The moving end of an energy chain needs a seat on the side of a carriage. Heights are from the machine bed, distances out from the carriage's vertical side face.
- The side face has two M4 threads, 12 mm deep, 75 mm high and 21 mm apart along the travel.
- The chain's end bracket has a flat floor 29 mm wide, centred 15.5 mm out, whose underside must lie 79.5 mm high.
- Two M3 screws, 7 mm apart along the travel and midway between the M4 threads, come down through that floor on its centreline, 15.5 mm out, and reach 3 mm below it.
- Connectors up to 48 mm high pass underneath; stay above 60 mm.
- Reach out no more than 40 mm, screw heads included.
- The load is the weight and jerk of a light plastic chain with three cables.
- 300 a year.

The load is small, so the fixed faces decide the shape: a horizontal seat that is screwed to a vertical wall. A plain block does both without a bend or weld. It is sawn from 30 × 10 mm flat bar to 32 mm, drilled and tapped in a jig, and anodised.

The 30 mm bar width supports the whole 29 mm floor of the chain bracket. The M4 screws pass through the block along that width, so their heads are on the outside, where a driver reaches them. With 40 mm screws, 10 mm is left in the carriage's thread. The 4.5 mm holes run 4.5 mm below the seat, near the middle of the thickness. The M3 threads go right through between them, with more than 3 mm of metal to each hole. The underside is 69.5 mm above the bed, clear of the connectors.

The part in OpenSCAD (millimetres):

```openscad
// Cable anchor. Carries the chain's moving end on z = 0, 79.5 above the bed, and bears on the carriage's side face at y = 0.

$fn = 96;

CLEARANCE = 4.5; // M4
LEAD_IN = 0.3; // chamfer on the mouths of the tapped holes
REBATE_Y = 120;
ANGLE_WALL = 3;
TRAY_Z = 0.5;
CHAIN_RADIUS = 38;
CHAIN_HEIGHT = 12.5;
CHAIN_Y = 135.5;
LOWER_Z = TRAY_Z + ANGLE_WALL + CHAIN_HEIGHT / 2;
UPPER_Z = LOWER_Z + 2 * CHAIN_RADIUS;
CLAMP_HOLES = [-3.5, 3.5];
ANCHOR = [32, 30, 10];
ANCHOR_HOLES = [-10.5, 10.5];
ANCHOR_SCREW_Z = 75;
ANCHOR_Z = UPPER_Z - CHAIN_HEIGHT / 2;
eps = 0.01;

// Through hole, down from its mouth at z = 0.
module hole(d, depth, lead_in = 0) {
    translate([0, 0, -depth - eps])
        cylinder(d = d, h = depth + 2 * eps);
    if (lead_in > 0)
        translate([0, 0, -lead_in])
            cylinder(r1 = d / 2, r2 = d / 2 + lead_in + eps, h = lead_in + eps);
}

module anchor() {
    difference() {
        translate([-ANCHOR[0] / 2, 0, -ANCHOR[2]])
            cube(ANCHOR);
        for (x = ANCHOR_HOLES)
            translate([x, ANCHOR[1], ANCHOR_SCREW_Z - ANCHOR_Z])
                rotate([-90, 0, 0])
                    hole(CLEARANCE, ANCHOR[1]);
        for (x = CLAMP_HOLES)
            translate([x, CHAIN_Y - REBATE_Y, 0])
                hole(3, ANCHOR[2], LEAD_IN);
    }
}

anchor();
```
